On each voltage tap of a battery, a nickel tab is welded to an aluminium link, and damp between the two metals would corrode the weld. The link offers a raised flat 8.5 mm wide and 30 long. The tab's 5 × 5 mm pad is centred across it, 4.5 from one end. Measured along the flat from the pad's centre, a fuse wire is soldered to the tab from 4.5 to 7.5, and a sleeve 3.4 across, with its axis 2.2 above the flat, starts at 11.5 and runs on with the lead. The lead is moved during assembly and shaken in transport, and the solder joint must not flex. That makes 68,000 taps a year, indoors.

Damp has to be kept out and a sleeve held still, around shapes that no loose cover would close on. A metered drop of polyurethane, laid over the finished joint, does both and needs no mould. It must be a thixotropic grade, which stays as it is laid: a free-flowing one would stand less than 3 mm high, run off the flat and leave the top of the sleeve bare.

The bead is 8 mm wide, which just stays on the 8.5 mm flat and covers the pad by 1.5 mm on each side. It is 22 long. It begins 4 mm before the pad's centre, half a millimetre from the link's end, and runs to 18 mm beyond it. That buries the weld, the solder joint and the bare wire, and grips 6.5 mm of the sleeve, so a pull on the lead ends in the bead.

Its height is 5 mm, 1.1 over the top of the sleeve. The upper edge is rounded, as a round nozzle leaves it.

The model, in FreeCAD:

```python
"""Tab sealant. A bead that keeps damp from the weld between nickel and aluminium, and holds the sleeve so that no solder joint flexes."""

import math

import FreeCAD as App
import Part
from FreeCAD import Vector

TAB_T = 0.3
TAB_PAD = 5
TAB_R = 1
TAB_PILOT = 1.5
TAB_NECK = 1.8
CRADLE_AT, CRADLE_L, CRADLE_H = 4.5, 3, 1.8  # the fuse of a sense lead is soldered into this part of its tab
TAP_FUSE_D, TAP_FUSE_L, TAP_FUSE_AT, TAP_FUSE_Z, TAP_FUSE_WIRE = 3.4, 16, 11.5, 2.2, 0.6  # the sleeve covers fuse, splice and 4 of the lead's insulation
SEAL_W, SEAL_L, SEAL_H, SEAL_R = 8, 22, 5, 2.5


def bent_section(points, thickness, radius):
    """The section of a sheet whose middle line runs through the points."""
    line = [Vector(*point) for point in points]
    ways = [(b - a).normalize() for a, b in zip(line, line[1:])]
    normal = ways[0].cross(ways[1]).normalize()
    middle_radius = radius + thickness / 2
    sides, starts, ends = [], [], []
    for offset in (thickness / 2, -thickness / 2):
        side = []
        last = line[0] + normal.cross(ways[0]) * offset
        starts.append(last)
        for point, before, after in zip(line[1:-1], ways, ways[1:]):
            half_angle = before.getAngle(after) / 2
            setback = middle_radius * math.tan(half_angle)
            inward = (after - before).normalize()
            centre = point + inward * (middle_radius / math.cos(half_angle))
            start = point - before * setback + normal.cross(before) * offset
            end = point + after * setback + normal.cross(after) * offset
            middle = centre - inward * (start - centre).Length
            side.append(Part.LineSegment(last, start).toShape())
            side.append(Part.Arc(start, middle, end).toShape())
            last = end
        end = line[-1] + normal.cross(ways[-1]) * offset
        side.append(Part.LineSegment(last, end).toShape())
        ends.append(end)
        sides.append(side)
    left, right = sides
    start_edge = Part.LineSegment(*starts).toShape()
    end_edge = Part.LineSegment(*ends).toShape()
    return Part.Face(Part.Wire(left + [end_edge] + right[::-1] + [start_edge]))


def make_sense_tab():
    """Nickel, which takes solder: its pad is welded to an aluminium link, and its fuse lies toward +y."""
    side, half = TAB_NECK / 2 + 1.5 * TAB_T, TAB_T / 2
    pad = Part.makeBox(TAB_PAD, TAB_PAD, TAB_T, Vector(-TAB_PAD / 2, -TAB_PAD / 2, 0))
    pad = pad.makeFillet(TAB_R, [e for e in pad.Edges if e.BoundBox.ZLength > TAB_T / 2])
    neck = Part.makeBox(TAB_NECK, CRADLE_AT, TAB_T, Vector(-TAB_NECK / 2, 0, 0))
    pilot = Part.makeCylinder(TAB_PILOT / 2, TAB_T)
    line = [(-side, CRADLE_AT, CRADLE_H), (-side, CRADLE_AT, half), (side, CRADLE_AT, half), (side, CRADLE_AT, CRADLE_H)]
    cradle = bent_section(line, TAB_T, TAB_T).extrude(Vector(0, CRADLE_L, 0))
    return pad.fuse(neck).cut(pilot).fuse(cradle).removeSplitter()


def make_tap_fuse():
    """It comes spliced to its sense lead and sleeved. About its tab's origin: its cranked wire lies in the cradle, and the lead leaves toward +y."""
    low, crank = TAB_T + TAP_FUSE_WIRE / 2, CRADLE_AT + CRADLE_L + TAP_FUSE_WIRE
    x = -TAP_FUSE_WIRE / 2
    line = [(x, CRADLE_AT, low), (x, crank, low), (x, crank + TAP_FUSE_Z - low, TAP_FUSE_Z), (x, TAP_FUSE_AT, TAP_FUSE_Z)]
    wire = bent_section(line, TAP_FUSE_WIRE, TAP_FUSE_WIRE).extrude(Vector(TAP_FUSE_WIRE, 0, 0))
    sleeve = Part.makeCylinder(TAP_FUSE_D / 2, TAP_FUSE_L, Vector(0, TAP_FUSE_AT, TAP_FUSE_Z), Vector(0, 1, 0))
    return wire.fuse(sleeve).removeSplitter()


r, far = SEAL_W / 2, SEAL_L - SEAL_W
outline = Part.Wire([
    Part.LineSegment(Vector(r, 0, 0), Vector(r, far, 0)).toShape(),
    Part.Arc(Vector(r, far, 0), Vector(0, far + r, 0), Vector(-r, far, 0)).toShape(),
    Part.LineSegment(Vector(-r, far, 0), Vector(-r, 0, 0)).toShape(),
    Part.Arc(Vector(-r, 0, 0), Vector(0, -r, 0), Vector(r, 0, 0)).toShape(),
])
bead = Part.Face(outline).extrude(Vector(0, 0, SEAL_H))
bead = bead.makeFillet(SEAL_R, [e for e in bead.Edges if e.CenterOfMass.z > SEAL_H - 0.01])
bead = bead.cut(make_sense_tab())
bead = bead.cut(make_tap_fuse())

result = bead.removeSplitter()
Part.show(result)
```
